The water leaves a bath spout through this part, as a flat band at least 40 mm wide, at about 20 l/min. Owners take it out from below to descale it.

Datum: the flat seat in the spout's underside. The seat is a round-ended recess, 72.4 × 16.4 mm. Above it a round-ended port, 56 × 12 mm, runs up 5.5 mm, and two M3 tapped holes lie 65 mm apart on the long axis. A rubber seal of 2 mm cord must lie round your part inside the port.

A moulded cap is joined permanently on top. Its rim, 55.6 × 11.6 mm outside and 51.8 × 7.8 mm inside, sits 4.2 mm above the seat and closes the top of the seal's groove.

If the mouth is blocked, 4 bar pushes the part out with about 256 N. The water can be at 70 °C, and limescale cleaner is used. Allow for 20,000 a year.

Limescale and a fine slot favour acetal, injection moulded. The flange, 72 × 16 × 3 mm, fills the recess with play and takes two screws. Four notches behind it let a screwdriver lever the part out against the seal's grip.

Above the flange an 11.8 mm wide pilot centres it in the port. The seal's seat is 8.8 mm wide, which leaves 1.6 mm for the 2 mm cord: 20% squeeze. The mould parts at the flange's top, so no line crosses this seat.

A tongue enters the cap. Its tip is 7.7 mm wide and guides the cap; below that it is 8.1 mm, wider than the cap's 7.8 mm, and this excess melts in the ultrasonic weld.

Inside, the way narrows from 5.8 mm to a slot of 47 × 3 mm with a 1.5 mm land. At 20 l/min, its 139 mm² gives 2.4 m/s. The lip stands 4 mm below the flange, so the band leaves from a clean edge.

The model, in CadQuery:

```python
"""Outlet nozzle."""

import cadquery as cq

FLANGE_L, FLANGE_W, FLANGE_T = 72, 16, 3
PRY_D, PRY_DEPTH, PRY_PITCH = 5, 1.8, (64, 15)  # notches for a screwdriver's blade behind the flange
PORT_L = 56
PORT_W = 12
PLAY = 0.2  # of mouldings in their seats, on the diameter
MOUTH_W, MOUTH_DROP, MOUTH_FLARE, SLOT_W, SLOT_LAND, FUNNEL_W = 6, 7, 12, 3, 1.5, 5.8
STEP_H = 1.5
TONGUE_W = 7.8
TONGUE_H = 1.5
WELD_MELT, WELD_PILOT = 0.3, 0.5  # below its pilot the tongue is wider than the cap's inside, and melts into it
SCREW_PITCH = 65
SCREW_CLEAR = 3.4
GLAND_W = 2.7
GLAND_DEPTH = 1.6
STRAIGHT = PORT_L - PORT_W  # between the centres of the insert's round ends
GLAND_ROOT = PORT_W - 2 * GLAND_DEPTH


def slot(width, z=0):
    return cq.Workplane("XY", origin=(0, 0, z)).slot2D(STRAIGHT + width, width)


def funnel():
    """The nozzle's waterway, which narrows to the slot."""
    sections = [
        slot(width, z).val()
        for z, width in ((-MOUTH_DROP, SLOT_W), (SLOT_LAND - MOUTH_DROP, SLOT_W + 0.1),
                         (-FLANGE_T, FUNNEL_W - 0.2), (STEP_H + GLAND_W + TONGUE_H, FUNNEL_W))
    ]
    return cq.Workplane(obj=cq.Solid.makeLoft(sections, True))


def pry_notches():
    return cq.Workplane("XY").rarray(*PRY_PITCH, 2, 2).circle(PRY_D / 2).extrude(-PRY_DEPTH)


nozzle = (
    cq.Workplane("XY")
    .slot2D(FLANGE_L, FLANGE_W)
    .pushPoints([(-SCREW_PITCH / 2, 0), (SCREW_PITCH / 2, 0)])
    .circle(SCREW_CLEAR / 2)
    .extrude(-FLANGE_T)
    .cut(pry_notches())
)
mouth = slot(MOUTH_W, -MOUTH_DROP).extrude(MOUTH_DROP - FLANGE_T, taper=-MOUTH_FLARE)
# The root of the mouth, under the flange
root = cq.selectors.BoxSelector(
    (-PORT_L / 2, -PORT_W / 2, -FLANGE_T - 0.1),
    (PORT_L / 2, PORT_W / 2, -FLANGE_T + 0.1),
    boundingbox=True,
)
nozzle = nozzle.union(mouth).edges(root).fillet(0.6)

# Pilot in the port, seat of the seal, and tongue for the cap's weld
top = STEP_H + GLAND_W + TONGUE_H
for width, height in ((PORT_W - PLAY, STEP_H), (GLAND_ROOT, STEP_H + GLAND_W),
                      (TONGUE_W + WELD_MELT, top - WELD_PILOT), (TONGUE_W - 0.1, top)):
    nozzle = nozzle.union(slot(width).extrude(height))

result = nozzle.cut(funnel())
```
